- Leads overflow from a warm-water tank out under a machine's floor, past electrical units.
- Datum: underside of the tank's floor, z down; mm.
- Tank spigot: 14 across, 16 long, pointing down.
- Floor plate: hole of 21 on the same axis, between z 77 and 79.
- Outer tray: hole of 21, its underside at z 88. Water must drip clear of it.
- No pressure; water normally up to 35 °C, hotter after a heater fault.
- It goes on before the tank is lowered into place, and cannot be reached afterwards.
- 3,000 a year.

Since nobody can reach it later, the tube must hold by itself and tolerate a tank that sits slightly off the floor holes. Silicone does both and stands hot water. Stock tube cut to length needs no mould.

The bore is 13 mm on a 14 mm spigot, a stretch of about 8 % over 16 mm, which grips without a clip at no pressure. The 2 mm wall keeps the tube straight and makes it 17 mm outside, so it has 2 mm all round in the 21 mm holes when the tank is lowered.

It is 90 mm long. Pushed up to the tank's floor, it ends 2 mm below the tray, so water drips off the tube and does not creep back along the plastic.

The model, in CadQuery:

```python
"""Overflow tube."""

import cadquery as cq

THIN_WALL = 2.5
FLOOR = 60
CLEAN_FLOOR = 240
SQUEEZED = 1.6
TANK_H = 88
OVERFLOW_D = 14
WELL_UNDERSIDE = CLEAN_FLOOR - THIN_WALL
TANK_TOP = WELL_UNDERSIDE - SQUEEZED
OVERFLOW_TUBE = (OVERFLOW_D + 3, OVERFLOW_D - 1, TANK_TOP - TANK_H - FLOOR + 2)


def tube(outside, bore, length):
    return cq.Workplane("XY").circle(outside / 2).circle(bore / 2).extrude(length)


result = tube(*OVERFLOW_TUBE)
```
